Two of these sit in each gearbox of a quiet watch winder, one after the other, and each slows the drive 4:1. One design must serve both places: 24,000 a year.

All teeth are module 0.6, 20 degrees. The driving pinion has 12 teeth, shifted +0.35, and its axis is 18 mm away. The driven wheel is shifted -0.35 and has 48 teeth at 18 mm or 64 teeth at 22.8 mm.

Along the axis, from the face where the drive comes in: the driving pinion covers 0 to 4.8 mm, the driven wheel lies between 4.75 and 10.75 mm, and the room ends at 11 mm. The gear runs free on a fixed 2 mm steel pin, at 140 rpm at most. The faster one meets a dry nylon pinion; the other meshes are greased.

If someone twists the cup until the belt slips, the slower one pushes its driven wheel with 44 N over a 6 mm face.

Acetal suits small gears that run on a steel pin and, in one mesh, dry against nylon. At 24,000 a year the gear is moulded whole.

The ratio asks for a wheel of 48 teeth and a pinion of 12. At 20 degrees a 12-tooth pinion is undercut unless it is shifted by about +0.3, so it gets +0.35. The wheel gets -0.35, which keeps the 18 mm centres.

The wheel is 4 mm wide. The pinion runs on to 10.8 mm, so it covers the driven wheel in both places and stops 0.2 mm short of the room's end. At 44 N its roots see about 44/(6 x 0.6 x 0.3) = 41 MPa, against some 65 for acetal; they are rounded.

The web is 2 mm, the rim 1.8 mm and the pinion's wall round the bore 2 mm. Even walls shrink evenly and keep the teeth round. A small cone backs the pinion where it leaves the web. The bore is 2.15 mm, to run free.

The model, in FreeCAD:

```python
"""Cluster gear."""

from math import acos, cos, pi, radians, sin, tan

import FreeCAD as App
import Part
from FreeCAD import Vector

WALL = 2
PINION = 12
WHEEL = 48
MODULE, SHIFT, BACKLASH, PRESSURE = 0.6, 0.35, 0.12, 20
FACE = 4
RIM = 1.8
GEAR_BORE = 2.15
ROOT_ROUND = 0.2
PINION_L = 10.8


def root_r(teeth, shift):
    return MODULE * (teeth / 2 + shift - 1.25)


def gear_outline(teeth, shift, phase):
    """Involute teeth with round roots; phase 0 puts a tooth on the x axis, 0.5 a gap."""
    def involute(angle):
        return tan(angle) - angle

    def point(radius, angle):
        return Vector(radius * cos(angle), radius * sin(angle), 0)

    pressure, pitch = radians(PRESSURE), 2 * pi / teeth
    base, root, tip = MODULE * teeth / 2 * cos(pressure), root_r(teeth, shift), MODULE * (teeth / 2 + shift + 1)
    half = (pi / 2 + 2 * shift * tan(pressure) - BACKLASH / 2 / MODULE) / teeth + involute(pressure)
    low = root + ROOT_ROUND
    start = max(base, low)
    flank = [(r, half - involute(acos(base / r))) for r in (start, start + 0.45 * (tip - start), tip)]
    (_, foot), (middle, waist), (_, crest) = flank
    edges = []
    for i in range(teeth):
        turn = pitch * (i + phase)
        if low < base:
            edges.append(Part.LineSegment(point(low, turn - foot), point(start, turn - foot)))
        edges += [
            Part.Arc(point(start, turn - foot), point(middle, turn - waist), point(tip, turn - crest)),
            Part.Arc(point(tip, turn - crest), point(tip, turn), point(tip, turn + crest)),
            Part.Arc(point(tip, turn + crest), point(middle, turn + waist), point(start, turn + foot)),
        ]
        if low < base:
            edges.append(Part.LineSegment(point(start, turn + foot), point(low, turn + foot)))
        edges.append(
            Part.Arc(point(low, turn + foot), point(root, turn + pitch / 2), point(low, turn + pitch - foot))
        )
    return Part.Wire([edge.toShape() for edge in edges])


def wheel(teeth, face):
    blank = Part.Face(gear_outline(teeth, -SHIFT, 0.5)).extrude(Vector(0, 0, face))
    recess = Part.makeCylinder(root_r(teeth, -SHIFT) - RIM, face - WALL, Vector(0, 0, WALL))
    return blank.cut(recess)


def with_pinion(disc, length):
    pinion = Part.Face(gear_outline(PINION, SHIFT, 0)).extrude(Vector(0, 0, length))
    bore = Part.makeCylinder(GEAR_BORE / 2, length)
    return disc.fuse(pinion).cut(bore).removeSplitter()


foot = MODULE * (PINION / 2 + 2)
cone = Part.makeCone(foot + 1, foot, 1, Vector(0, 0, WALL))  # foot of the pinion
disc = wheel(WHEEL, FACE).fuse(cone)

result = with_pinion(disc, PINION_L)
Part.show(result)
```
